A hollow float keeps a pool cleaner upright. It is made in two halves, and this is the rear one. Datum: the centre of the joint.
- Front half, HDPE: its flat joint face shows two rings, 74.8 mm outside and 68 mm inside, and 18.6 mm outside and 14.2 mm inside.
- An arm, 13.5 mm over its ridges, ends near the inner ring and must be free to pass through it. Water may enter round the arm, but never the space between the rings.
- Lift of this half: at least 0.12 kg.
- The cleaner's cover lies at least 44 mm below the axis.
- Depth 3 m, or 0.3 bar from outside; sun and chlorine.
- It is knocked against walls and steps.
- 40,000 a year.

HDPE is lighter than water, tough when knocked, and welds to the front half. In a UV-stabilised grade it also lasts in the sun.

The half is an egg-shaped shell, about 65 mm long and 3 mm thick, with a tube through its middle for the arm. I estimate that it displaces 179 cm³ and weighs 42 g, which gives about 0.14 kg of lift. At 3 m the shell sees some 0.03 MPa × 37 / 3 = 0.4 MPa, so knocks and moulding set the wall, not depth.

Shell and tube end in one plane. A flat hot plate then melts both rings at once, and one weld seals the chamber. A bead round the rim gives that weld more width. The tube widens from 14.2 to 15.6 mm toward the tip, so its core draws out, and the arm has 0.3 mm of room all round. The weld closes that gap, though: it melts half a millimetre off each half, and about 1 mm² of the tube wall's melt is squeezed into the bore as a ridge some 1 mm high. With that ridge the arm couldn't pass the joint. So after welding, the ridge is cut away with a 14 mm cutter, run in from the tip to 5 mm past the joint. This leaves the arm (14 − 13.5) / 2 = 0.25 mm of room all round there. The cutter is narrower than the bore, so it takes the ridge and leaves the sealed wall whole.

CAD program (CadQuery, mm):

```python
"""Float rear."""

import math
import cadquery as cq

DRAFT = 1.0
CORE_DRAFT = 0.6
ARM_D, ARM_END, ARM_PITCH = 13, 158, 3
PIP_Y = ARM_END - 7 * ARM_PITCH  # the groove that the float is clicked into
FLOAT_D = 74
FLOAT_Y = 160
FLOAT_REAR = 66
FLOAT_WALL, FLOAT_TUBE_WALL = 3, 2.2


def slope(depth, angle=DRAFT):
    return depth * math.tan(math.radians(angle))


def egg(length, wall, fullness):
    """Half an egg along z, from its widest circle."""
    a, b = FLOAT_D / 2 - wall, length - wall
    points = [(a * math.cos(t) ** fullness - slope(b * math.sin(t)) * math.cos(t), b * math.sin(t) ** fullness) for t in (k * math.pi / 16 for k in range(8))]
    return (
        cq.Workplane("XZ")
        .spline(points + [(0, b)], tangents=[(-slope(1), 1), (-1, 0)])
        .lineTo(0, 0)
        .close()
        .revolve(360, (0, 0, 0), (0, 1, 0))
    )


PIP_Z, FLOAT_WAIST = FLOAT_Y - PIP_Y, ARM_D / 2 + 0.35
FLOAT_BORE_R = FLOAT_WAIST + slope(PIP_Z, CORE_DRAFT)
length = FLOAT_REAR
fullness = 0.95

bore, tube = FLOAT_BORE_R, 2 * (FLOAT_BORE_R + FLOAT_TUBE_WALL)

# bead along the seam; the half millimetre that the weld takes off each half stays on
bead = (
    cq.Workplane("XZ")
    .polyline([(0, 0), (FLOAT_D / 2 + 0.4, 0), (FLOAT_D / 2 + 0.35, 1.2), (FLOAT_D / 2 - 0.5, 1.7), (0, 1.7)])
    .close()
    .revolve(360, (0, 0, 0), (0, 1, 0))
)
core = egg(length, FLOAT_WALL, fullness).cut(
    cq.Workplane(obj=cq.Solid.makeCone(tube / 2, (tube + 1.3) / 2, length + 1, cq.Vector(0, 0, -1)))
)
half = egg(length, 0, fullness).union(bead).cut(core)

# after welding, a 14 mm cutter comes in through this bore and takes off the weld's ridge
half = half.cut(cq.Workplane(obj=cq.Solid.makeCone(bore, bore + slope(length, CORE_DRAFT), length + 1)))

result = half
```
